The skin of a flapping wing, for a robot that should weigh 60 mg in all. It is glued under a thin frame.

Positions are outboard of the inner end of the wing's root, and ahead of (+) or behind (−) the pitch axis, in mm.
- The spar's front edge is straight from (1.7, +0.65) to (8.7, +0.65), then bows through (14.2, +0.3) to the tip at (15.2, −0.1).
- From (1.7, +0.65) the root's leg runs back to (1.1, −0.55).
- Two veins, 0.12 mm wide, end at (5.15, −4.65) and (11.0, −3.15).
- The hinge's leaves occupy the root inboard of that leg.

The air presses on the whole wing with up to 2.2 mN, up to 110 times a second each way. The skin needs enough area to lift and as little mass as possible. It flies indoors and dry. Forty a year.

Polyester film can be bought at 2 µm, and a laser cuts it in one outline. At 2 µm a skin of about 52 mm² weighs 52 × 0.002 × 1.39 = 0.14 mg. Common 12 µm film would weigh 0.87 mg a wing, most of it far from the stroke axis.

The front edge follows the spar exactly, bow included, so the film is glued along its whole leading edge and can't flutter there. At the root it follows the leg and stops short of the hinge, which keeps film out of the moving gap.

The trailing edge passes the ends of both veins, so each vein supports the skin right to its edge. From the inner vein's end two arcs run to the tip. The greatest chord is about 5.4 mm, near the inner vein, where the wing moves slowly; the outer part narrows to limit inertia.

CAD program (CadQuery, mm):

```python
"""Membrane. Polyester skin under spar and veins."""

import cadquery as cq

MEMBRANE_T = 0.002
LEADING_Y = 0.65
SPAR_TIP_W = 0.12
SPAR_KNEE = (1.7, LEADING_Y)
SPAR_BOW_X = 8.7
SPAR_CROWN = (14.2, 0.3)
WING_TIP = (15.2, -0.1)
TIP_BACK = (WING_TIP[0], WING_TIP[1] - SPAR_TIP_W)
ROOT_THROAT = (1.1, -0.55)
MEMBRANE_ROOT = (1.05, -0.8)
TRAILING_EDGE = ((5.0, -4.75), (8.0, -4.3), (11.05, -3.2), (13.7, -1.6), TIP_BACK)

membrane = (
    cq.Workplane("XY")
    .moveTo(*SPAR_KNEE)
    .lineTo(SPAR_BOW_X, LEADING_Y)
    # The two arcs in which the leading edge runs out to the wing's tip.
    .tangentArcPoint(SPAR_CROWN, relative=False)
    .tangentArcPoint(WING_TIP, relative=False)
    .lineTo(*TIP_BACK)
    .threePointArc(TRAILING_EDGE[3], TRAILING_EDGE[2])
    .threePointArc(TRAILING_EDGE[1], TRAILING_EDGE[0])
    .lineTo(*MEMBRANE_ROOT)
    .lineTo(*ROOT_THROAT)
    .close()
    .extrude(MEMBRANE_T)
)

result = membrane
```
